The driver of a drift car pulls this hand lever rearwards to push a master cylinder's rod. At rest, measured from the pivot axis, the middle of the grip is 370 mm up and 92 mm forward, and the rod's 7.95 mm clevis pin is 40.5 mm up and 13.5 mm forward. Two bronze bushes with 14.04 mm seats, each 7.5 mm long, are pressed in from either side at the pivot, up to 18 mm collars 16 mm apart. The clevis slot is 17 mm wide and ends 22 mm behind the pin, and the lever swings back 38°. It must take a 500 N pull at mid-grip without bending, suit a gloved hand that pulls hard and fast, and be light. Output is 1,500 a year.

Collars and clevis slot settle the thickness at 16 mm, so the lever can be one 6061-T6 plate, milled from both sides and anodised. The largest moment is at the clevis pin, 500 × 329.5 = 165 Nm. There the arm is 27.5 mm wide and solid except for the pin hole, and sees about 135 MPa, half of yield.

Above the pin the moment falls. I sink a panel to an 8 mm web, cut it into a truss and leave 5.5 mm rails at full thickness on the edges, where bending needs the metal. Below the pin, a window lightens the foot and leaves two legs. The window's corners are the weak point under a sideways shove.

The grip leans 8.5° further forward than the arm. A 5.5 mm hook at its top keeps the fingers from sliding off, four windows lighten it, and the outer edges have 1.5 mm chamfers for the hand.

The part in FreeCAD (millimetres):

```python
"""Lever. The origin is on the pivot axis, at mid-thickness; x points rearwards, and y runs up
the arm's straight back edge, which leans 8 degrees forward of upright at rest."""

from math import acos, atan2, cos, hypot, radians, sin, sqrt
import FreeCAD as App
import Part
from FreeCAD import Vector

PIVOT_Z = 22
AXIS_Z = 62.5
EDGE, CORNER_R = 0.5, 2.25
BUSH_SEAT = 14
LEVER_T, WEB_T, LEAN, LEVER_EDGE, POCKET_EDGE = 16, 8, 8, 1.5, 1
FOOT_R, ARM_W, ARM_TOP_W, KNEE_Y, SHIN_Y, ARM_L = 11, 27.5, 38, 24, 27, 331
FOOT_WINDOW = [(-22.5, 26), (-15, 15), (-1, 15), (-6, 26)]
FLARE_R = ((ARM_L - KNEE_Y) ** 2 + (ARM_TOP_W - ARM_W) ** 2) / (2 * (ARM_TOP_W - ARM_W))
RAIL, LEDGE, POCKET_Y, PANEL_R = 5.5, 0.5, (53, 319), 4.5
TRUSS = [(100, 109, 122, (-18, 148), 145), (158, 167.5, 184, (-19.5, 212.5), 208.5), (222.5, 234, 255, (-20, 284), 278.5)]
TRUSS_FIRST, TRUSS_LAST = (59, 64, 95.5), (292.5, 306)
TRUSS_TRIANGLES = ((98, 19), (157, 20), (221.5, 22), (293, 23))  # top and length
GRIP_ANGLE, GRIP_W, GRIP_L, HOOK = 8.5, 32, 117, 5.5
GRIP_WINDOW, GRIP_FIRST, GRIP_PITCH = (21.5, 20.5, 4.5), 38, 29.5
GRIP_LOW_Y, GRIP_LOW_H = 11, 15.5
GRIP_OUTLINE = [(0, GRIP_L - 10), (-9.5, GRIP_L), (-GRIP_W - HOOK, GRIP_L), (-GRIP_W - HOOK, GRIP_L - 11), (-GRIP_W, GRIP_L - 18), (-GRIP_W, 14)]
GRIP = App.Placement(Vector(0, ARM_L, 0), App.Rotation(Vector(0, 0, 1), GRIP_ANGLE))
PIN_X, PIN_D = -13.5, 8
PIN_Y = AXIS_Z - PIVOT_Z
PIN_AT = (PIN_X * cos(radians(LEAN)) + PIN_Y * sin(radians(LEAN)), PIN_Y * cos(radians(LEAN)) - PIN_X * sin(radians(LEAN)))


def polygon(*points):
    """The straight edges that join the points."""
    return Part.makePolygon([Vector(*point) for point in points]).Edges


def arc(start, middle, end):
    """An arc edge through three points."""
    return Part.Arc(Vector(*start), Vector(*middle), Vector(*end)).toShape()


def prism(edges, bottom, height):
    """A closed profile extruded upwards from the given level."""
    solid = Part.Face(Part.Wire(edges)).extrude(Vector(0, 0, height))
    return solid.translated(Vector(0, 0, bottom))


def round_corner(solid, x, y, radius):
    """Fillet the upright edge at x, y of a solid centred on mid-thickness."""
    corner = min(solid.Edges, key=lambda edge: edge.CenterOfMass.distanceToPoint(Vector(x, y, 0)))
    return solid.makeFillet(radius, [corner])


def outline(*corners):
    """A polygonal cutter; each corner's third number is its radius."""
    points = [corner[:2] for corner in corners]
    cutter = prism(polygon(*points, points[0]), -LEVER_T, 2 * LEVER_T)
    for x, y, radius in corners:
        cutter = round_corner(cutter, x, y, radius)
    return cutter


def window(*corners):
    """A milled opening, with the small cutter's corners."""
    return outline(*[(*corner, CORNER_R) for corner in corners])


def front(y, inset=0):
    """The place at height y on the arm's flared front edge, or so far inside it."""
    return inset - ARM_W - FLARE_R + sqrt(FLARE_R**2 - (y - KNEE_Y) ** 2), y


def tangent(x, y, side):
    """Where the line from a point touches the round foot."""
    angle = atan2(y, x) + side * acos(FOOT_R / hypot(x, y))
    return FOOT_R * cos(angle), FOOT_R * sin(angle)


head = [tuple(GRIP.multVec(Vector(*corner)))[:2] for corner in GRIP_OUTLINE]
knee, shin = front(KNEE_Y), (0, SHIN_Y)
heel, toe = tangent(*knee, 1), tangent(*shin, -1)
inset, back = RAIL + LEDGE, -RAIL - LEDGE

profile = [
    arc(heel, (0, -FOOT_R), toe),
    *polygon(toe, shin, (0, ARM_L), *head, front(ARM_L)),
    arc(front(ARM_L), front((KNEE_Y + ARM_L) / 2), knee),
    *polygon(knee, heel),
]
lever = prism(profile, -LEVER_T / 2, LEVER_T)
for (x, y), radius in zip((knee, shin, (0, ARM_L), front(ARM_L), *head), (10, 10, 40, 3, 3, 3, 3, 3, 7, 7)):
    lever = round_corner(lever, x, y, radius)
edges = [edge for edge in lever.Edges if abs(abs(edge.CenterOfMass.z) - LEVER_T / 2) < 1e-5]
lever = lever.makeChamfer(LEVER_EDGE, edges)

# The sunk panel that holds the truss, on both sides
low, high = POCKET_Y
profile = [
    *polygon(front(low, RAIL), (-RAIL, low), (-RAIL, high), front(high - 3, RAIL)),
    arc(front(high - 3, RAIL), front((low + high - 3) / 2, RAIL), front(low, RAIL)),
]
panel = prism(profile, WEB_T / 2, LEVER_T)
uprights = [edge for edge in panel.Edges if abs(edge.Vertexes[0].Z - edge.Vertexes[-1].Z) > 1]
panel = panel.makeFillet(PANEL_R, uprights)
lever = lever.cut([panel, panel.mirror(Vector(0, 0, 0), Vector(0, 0, 1))])
sides = [face for face in lever.Faces if abs(abs(face.CenterOfMass.z) - LEVER_T / 2) < 1e-5]
rims = [min(side.Wires, key=lambda wire: wire.Length) for side in sides]
lever = lever.makeChamfer(POCKET_EDGE, [edge for rim in rims for edge in rim.Edges])

sill, rise, peak = TRUSS_FIRST
openings = [window(front(sill, inset), (back, sill), (back, rise), front(peak, inset))]
for sill, rise, drop, peak, top in TRUSS:
    openings.append(window(front(sill, inset), (back, rise), (back, drop), peak, front(top, inset)))
sill, rise = TRUSS_LAST
openings.append(
    outline((*front(sill, inset), CORNER_R), (back, rise, CORNER_R), (back, high - LEDGE, PANEL_R - LEDGE),
            (*front(high - 3 - LEDGE, inset), PANEL_R - LEDGE))
)
for top, long in TRUSS_TRIANGLES:
    openings.append(window((back, top), (back - 0.4 * long, top - 0.23 * long), (back, top - long)))
openings.append(window(*FOOT_WINDOW))

width, height, radius = GRIP_WINDOW
grip_windows = [(GRIP_FIRST + k * GRIP_PITCH, height) for k in range(3)]
grip_low = (GRIP_LOW_Y, GRIP_LOW_H)
left, right = -GRIP_W / 2 - width / 2, -GRIP_W / 2 + width / 2
for y, tall in (*grip_windows, grip_low):
    bottom, top = y - tall / 2, y + tall / 2
    opening = outline((left, bottom, radius), (right, bottom, radius), (right, top, radius), (left, top, radius))
    opening.Placement = GRIP
    openings.append(opening)
pin = Part.makeCylinder(PIN_D / 2, 2 * LEVER_T, Vector(*PIN_AT, -LEVER_T))
lever = lever.cut([*openings, pin])

# the chamfer leads the bush in and clears the radius under its collar
lever = lever.cut(Part.makeCylinder(BUSH_SEAT / 2, 2 * LEVER_T, Vector(0, 0, -LEVER_T)))
mouth_r = BUSH_SEAT / 2 + EDGE
mouth = Part.makeCone(0, mouth_r, mouth_r, Vector(0, 0, LEVER_T / 2 - mouth_r))
lever = lever.cut([mouth, mouth.mirror(Vector(0, 0, 0), Vector(0, 0, 1))])

result = lever
Part.show(result)
```
